A small camera quadcopter of 0.65 kg needs a foot to stand level and land on. It sticks to the flat underside of a plate: a diamond reaching 29 mm to each side, centred 4 mm behind the rotors' centre, with a neck 18 mm wide running forward and back.

From the rotors' centre, M3 screw heads, 5.7 mm across and 1.65 mm high, sit 35.5 mm ahead and behind. They must stay off the ground. Round the diamond's centre, M2 heads up to 1.5 mm high lie on the plate's two axes, at 14.1 or 18.0 mm, and must stay reachable. So must an 11 mm hole at that centre.

A landing at 0.5 m/s should stop within 2 mm, with a mean force of 47 N. The balance point can lie 12 mm ahead of centre. 2,000 a year.

Stopping in 2 mm while a 1.65 mm screw head stays off the ground asks for about 4 mm of soft material: half squeezed, it still leaves 0.35 mm. So the pad is 4 mm foam, die cut, with adhesive on one face.

It follows the plate's outline 1.5 mm inside the edge. It runs 31.5 mm forward and back and stops 1.15 mm short of the M3 heads. That length keeps the balance point inside the foot. With the balance point forward, the front squeezes more, so the front screw head's clearance and the level stand are to be tested.

Four slots, 4.6 mm wide, each free both positions of an M2 screw, so the video unit comes off without peeling the pad. The middle hole is repeated at 11 mm. About 1,600 mm² of foam remains. The 47 N is a mean: foam whose force rises evenly from nothing reaches twice that, 94 N, at 2 mm, which makes 59 kPa. So I look for a grade that takes at least that pressure to lose half its thickness. One that gives half at 30 kPa would squeeze 2.9 mm, and the M3 heads would strike the ground.

CAD program (build123d, mm):

```python
"""Landing pad. Reaches almost from one M3 screw head to the other, so that the craft stands level with a camera on its nose.

Origin at the rotors' centre, +Y to the rear, the ground at Z = 0.
"""

from math import sqrt
from build123d import *

FOOT_T = 4
VIDEO_Y = 4
BOTTOM_REACH = 31
BOTTOM_NECK = 9
VIDEO_PATTERNS = (25.5, 20)  # M2 squares of video units, turned 45 degrees
VENT_D, FOOT_Y, FOOT_INSET, FOOT_RELIEF = 11, 31.5, 1.5, 4.6


def rounded(corners):
    """A face from corners (x, y, radius)."""
    with BuildSketch(mode=Mode.PRIVATE) as shape:
        with BuildLine():
            Polyline([c[:2] for c in corners], close=True)
        make_face()
        for x, y, radius in corners:
            if radius:
                fillet(shape.vertices().sort_by_distance((x, y, 0))[0], radius)
    face = shape.face()
    return face if face.normal_at().Z > 0 else -face


def both_sides(corners):
    return [(-x, y, r) for x, y, r in reversed(corners) if x] + corners


def bottom_outline(end, inset=0):
    half, reach = BOTTOM_NECK - inset, BOTTOM_REACH - inset * sqrt(2)
    return rounded(both_sides([(half, -end, 4 - inset), (half, VIDEO_Y + half - reach, 7), (reach, VIDEO_Y, 4 - inset),
                               (half, VIDEO_Y + reach - half, 7), (half, end, 4 - inset)]))


far, near = (side / sqrt(2) for side in VIDEO_PATTERNS)
with BuildPart() as pad:
    with BuildSketch():
        add(bottom_outline(FOOT_Y, FOOT_INSET))
        with Locations((0, VIDEO_Y)):
            Circle(VENT_D / 2, mode=Mode.SUBTRACT)
            with PolarLocations((far + near) / 2, 4):  # leaves the video unit's screws free
                SlotCenterToCenter(far - near, FOOT_RELIEF, mode=Mode.SUBTRACT)
    extrude(amount=FOOT_T)

result = pad.part
```
